- Forty thousand a year of a hand-set fin that deflects a pool robot's water jet and so trims its course. It turns 10° anticlockwise from zero, seen from above.
- Datum: pivot axis and top of its seat; x points away from the robot's middle.
- The seat is 4 mm thick with a 9.4 mm hole, in a recess 13.5 mm across. Below it: an O-ring squeezed to 1.2 mm, a washer and a 3.5 mm screw.
- The seat is sunk in a bed that slopes down 19° along x and lies 2.4 mm above the seat at the pivot. The bed's walls are at y = ±42 and x = -36.5 mm.
- Two 4.5 mm stop pegs stand 5 mm above the bed at 32 mm radius, at 172.4° and 197.6°.
- The jet passes the pivot at y = -13, 22 mm wide, 34 to 52 mm up, drifting 15° toward -y. Its force is 4 N.
- Sun and chlorinated water.

The fin must steer the jet without blocking it. Three vanes at y = -34, 0 and 34 mm leave most of the 22 mm jet a lane between two of them at the zero setting. Turning the fin swings that lane. The vanes reach 61 mm above the seat, past the jet's upper edge.

The plate follows the bed's slope, 2.6 mm above it at zero. The pivot is upright and the bed is not, so turning brings the plate's outer corner on the +y side nearer the bed: at 10° the bed under it is 2.3 mm higher than at zero, and it clears by 0.3 mm. It turns without scraping, but there is no height to spare. It reaches 27.5 mm inward and 35.9 mm to each side. At 10° its corner swings out to 40 mm, still inside the bed's wall.

A 4 mm pointer runs between the two pegs, so one feature shows the setting and ends the travel. A 12 mm shoulder rests on the seat, and a 9 mm post below it takes the screw.

I mould it in ASA, which keeps its strength in the sun. Vanes 1.8 mm thick at the top widen toward the plate and draw straight out of the tool.

The model, in CadQuery:

```python
"""Fin B. Three vanes on a plate that lies in the cover's bed, about its pivot.

Heights count from the pool floor: the top of the seat is at z = 101. BED_X and FIN_X count from the robot's middle.
"""

import math
import cadquery as cq

DRAFT = 1.0  # degrees
FINE_DRAFT = 0.6  # plate, pointer and vanes
BED_X = (100, 186)
BED_Z = 116
BED_SLOPE = 19
FIN_X, SEAT_Z, SEAT_T = 136.5, 101, 4
VANE_T = 1.8
FIN_POST_D = 9
FIN_SHOULDER_D = 12
FIN_RING = 1.5
FIN_SQUEEZE = 0.3
FIN_B_Y, FIN_B_PLATE = 34, (2.6, 5.6)
FIN_B_VANE = [(-12, 162.3), (-1, 159), (11, 152.7), (17, 143), (19.3, 128), (20.4, 112), (21.3, 96)]


def tan(degrees):
    return math.tan(math.radians(degrees))


def block(x0, x1, y0, y1, z0, z1, draft=DRAFT, r=0.0):
    """A box with these sizes at z0, which narrows toward z1; r rounds its upright edges."""
    sections = []
    for z, less in ((z0, 0), (z1, (z1 - z0) * tan(draft))):
        section = cq.Sketch().rect(x1 - x0 - 2 * less, y1 - y0 - 2 * less)
        if r:
            section = section.vertices().fillet(max(r - less, 0.3)).reset()
        sections.append(section.moved(cq.Location(cq.Vector((x0 + x1) / 2, (y0 + y1) / 2, z))))
    return cq.Workplane("XY").placeSketch(*sections).loft(ruled=True)


def turned(*points):
    """A solid of revolution about the pivot, from points (radius, z)."""
    return cq.Workplane("XZ").polyline(points).close().revolve(360, (0, 0, 0), (0, 1, 0))


def bed_z(x):
    return BED_Z - (x - BED_X[0]) * tan(BED_SLOPE)


POINTER_R = 32
POINTER_W = 4


def vane(y, z0, top):
    """A thin upright plate that thickens toward its foot."""
    half = VANE_T / 2
    foot = half + (top - z0) * tan(FINE_DRAFT)
    outline = (
        cq.Workplane("XZ", origin=(0, y, 0))
        .moveTo(front - 3, 105)
        .lineTo(top_x - 3, top - 2.2)
        .lineTo(*FIN_B_VANE[0])
        .spline(FIN_B_VANE[1:], includeCurrent=True)
        .lineTo(0, 90)
        .close()
        .extrude(3, both=True)
    )
    section = (
        cq.Workplane("YZ")
        .polyline([(y - foot, z0), (y + foot, z0), (y + half, top + 1), (y - half, top + 1)])
        .close()
        .extrude(80, both=True)
    )
    return outline.intersect(section)


def fin_pivot(seat_z, top_z):
    """A fin's post, which passes its seat and takes a screw from below."""
    foot = seat_z - SEAT_T - FIN_RING + FIN_SQUEEZE
    post_r, shoulder_r, pilot_r = FIN_POST_D / 2, FIN_SHOULDER_D / 2, 2.85 / 2
    post = turned(
        (0, foot),
        (post_r, foot),
        (post_r + (seat_z - foot) * tan(DRAFT), seat_z),
        (shoulder_r, seat_z),
        (shoulder_r + (top_z - seat_z) * tan(DRAFT), top_z),
        (0, top_z),
    )
    pilot = turned(
        (0, foot),
        (pilot_r, foot),
        (pilot_r - (top_z - 1 - foot) * tan(DRAFT), top_z - 1),
        (0, top_z - 1),
    )
    return post, pilot


def over_bed(lift):
    """What lies above a fin's bed, about the fin's pivot."""
    x0, x1 = 70, 200
    return (
        cq.Workplane("XZ", origin=(-FIN_X, 0, 0))
        .polyline([(x0, bed_z(x0) + lift), (x1, bed_z(x1) + lift), (x1, 200), (x0, 200)])
        .close()
        .extrude(60, both=True)
    )


front, (top_x, top) = -27.5, FIN_B_VANE[0]
pivot, pilot = fin_pivot(SEAT_Z, bed_z(FIN_X) + 5.4)
plate = over_bed(FIN_B_PLATE[0]).cut(over_bed(FIN_B_PLATE[1]))

fin = block(front, 22, -FIN_B_Y - 1.9, FIN_B_Y + 1.9, 90, 125, FINE_DRAFT, 1).intersect(plate)
fin = fin.union(
    block(-POINTER_R - 3, front + 2, -POINTER_W / 2, POINTER_W / 2, 105, 125, FINE_DRAFT).intersect(plate)
)
for y in (-FIN_B_Y, 0, FIN_B_Y):
    fin = fin.union(vane(y, 98, top).intersect(over_bed(3.6)))
fin = fin.union(pivot.cut(over_bed(4))).cut(pilot)

result = fin
```
